Please design the lower seat for the piston spring in a pipette's head. It shuts the spring into an aluminium tube, so that tube, spring and stem can be handled as one group before the frame closes round them.

All heights are from the tube's lower end.
- Tube: bore 9.5 mm. The seat goes in from below and may not stand out, because the frame's face lies against the tube's end. That face has a 6.6 mm hole.
- Spring: 9.2 mm outside, 7.4 mm inside, standing at 2 mm. It pushes with 13 to 23 N and works between 38 and 21.5 mm long. Its coils must not rub on the tube.
- Stem: 3 mm, sliding through the middle. It is guided elsewhere and must not be touched.
- Above: a moving guide ring, whose lower end comes down to 14 mm.

Conditions are 15 to 40 °C, grease and some sample vapour. We need 5,000 a year, and would rather not pay for another mould.

To save a mould, the seat is turned from acetal rod, drilled and parted off. Acetal also lets a spring coil slide on it with little wear.

The flange is 2 mm thick and 9.56 mm across, so it presses into the 9.5 mm bore with 0.06 mm of interference and sits flush. The press only has to hold until the frame is on. Then the frame's face backs the flange, and 23 N on 38 mm² is 0.6 MPa. A small chamfer on the spring side leads the flange in.

A 7.2 mm spigot stands inside the spring with 0.1 mm of clearance a side. The coils have 0.15 mm to the tube, so they meet the spigot first. It is 9.5 mm long and ends at 11.5 mm, which leaves 2.5 mm to the guide ring at its lowest. Its tip tapers to 6.2 mm to find the spring.

The 3.5 mm bore clears the stem by 0.25 mm all round, so the seat adds no third guide.

The model, in OpenSCAD:

```openscad
// Spring seat. Pressed into the neck tube, it shuts the spring in and is clear of the stem.
// The spring stands at x = 0, 2 mm above the tube's lower end; +X points down, out of the tube

$fn = 96;

STEM_D = 3;
GUIDE_T = 2;
SPIGOT_D = 7.2;
SPIGOT_L = 9.5;
TUBE_BORE = 9.5;

// A round piece about X, from the corners [x, diameter] of its section.
module turned(rows) {
    rotate([0, 90, 0])
        rotate_extrude()
            polygon([for (p = rows) [p[1] / 2, p[0]]]);
}

SEAT_D = TUBE_BORE + 0.06;
SEAT_BORE = STEM_D + 0.5;

// A flange with a spigot inside the piston spring, which keeps the coils off the tube's bore
function spigot(d) = [
    [-SPIGOT_L, SPIGOT_D - 1],
    [1 - SPIGOT_L, SPIGOT_D],
    [0, SPIGOT_D],
    [0, d - 0.3],
    [0.3, d]
];

turned(concat(
    [[-SPIGOT_L, SEAT_BORE]],
    spigot(SEAT_D),
    [[GUIDE_T, SEAT_D], [GUIDE_T, SEAT_BORE]]
));
```
